- Floor and side walls of a square vacuum oven chamber. Lengths are from the front rim, heights from the floor's underside.
- Load: full atmosphere from outside, 0.101 N/mm², at 200 °C, with a factor of 1.5 on yield.
- Square hoops, 318 mm inside, surround the chamber. Each is 8 mm thick; they begin at 22, 130, 238 and 346 mm.
- A back plate, 318 mm square with 8 mm corner radius, closes the rear at 455 mm. The roof's side walls come down to 238 mm height.
- The door gasket seals on the front edge, along a 315 mm square.
- Two gas bosses, 20 mm in diameter, enter the right wall at 212 and 320 mm, 66 mm high.
- Shelf runners lie on the inner walls at heights of 31 to 52, 145 to 166 and 259 to 280 mm. They need at least 310 mm between the walls.
- Inside: air, nitrogen and water vapour. Heaters act from outside.
- 400 a year.

Between hoops the wall spans 100 mm. As a clamped strip of 3 mm it sees 0.101 x 100² / (2 x 3²) = 56 MPa. Type 304 yields at about 144 MPa at 200 °C, so 96 MPa is allowed. A 2 mm wall would see 126 MPa and fail. The rest of the margin goes to bending of the hoops.

- Floor and sides are one laser-cut blank, folded to a U 318 mm wide and 238 mm high. The lower corners are then bends, and only two seams run lengthwise.
- Those seams lie 21 mm below the top runners and 72 mm above the middle ones, so no runner sits on a weld bead.
- The bends have 5 mm radius inside and 8 mm outside, to match the back plate.
- The 3 mm front edge is the sealing rim. It is ground flat after welding, which would otherwise leave it wavy.
- The boss holes are 20.2 mm, a slip fit for welding.
- 304 needs no coating that could give off gas.

CAD program (CadQuery, mm):

```python
"""Chamber trough."""

import cadquery as cq

RECESS_DEPTH = 18
SURROUND_T = 2
BREAK_L = 10
BREAK_SUNK = 2
SLAB_Y = RECESS_DEPTH + SURROUND_T
COLLAR_Y = SLAB_Y + BREAK_L - BREAK_SUNK
CHAMBER, WALL, WALL_R, RIM_Y = 318, 3, 5, 6
CHAMBER_L = 455
ROOF_H = 80
HALF = CHAMBER / 2
RIB_T = 8
RIB_PITCH = 108
BAYS = [COLLAR_Y + RIB_T / 2 + (k + 0.5) * RIB_PITCH for k in range(4)]  # midway between the hoops
BOSS_D = 20
PORT_OFFSET, PORT_Z = 24, -93  # vacuum and vent in the right wall, from their bay's middle
PORTS = [(y + PORT_OFFSET - RIM_Y, HALF + PORT_Z) for y in BAYS[1:3]]
PLAY = 0.2


def channel(w, h, t, r, length):
    """Sheet with two legs bent up at the inner radius r."""
    outer = (
        cq.Workplane("XY")
        .box(w, length, h, centered=(True, False, False))
        .edges("|Y and <Z")
        .fillet(r + t)
    )
    inner = (
        cq.Workplane("XY", origin=(0, 0, t))
        .box(w - 2 * t, length, h - t, centered=(True, False, False))
        .edges("|Y and <Z")
        .fillet(r)
    )
    return outer.cut(inner)


ports = cq.Workplane("YZ").pushPoints(PORTS).circle((BOSS_D + PLAY) / 2).extrude(HALF)

result = channel(CHAMBER, CHAMBER - ROOF_H, WALL, WALL_R, CHAMBER_L).cut(ports)
```
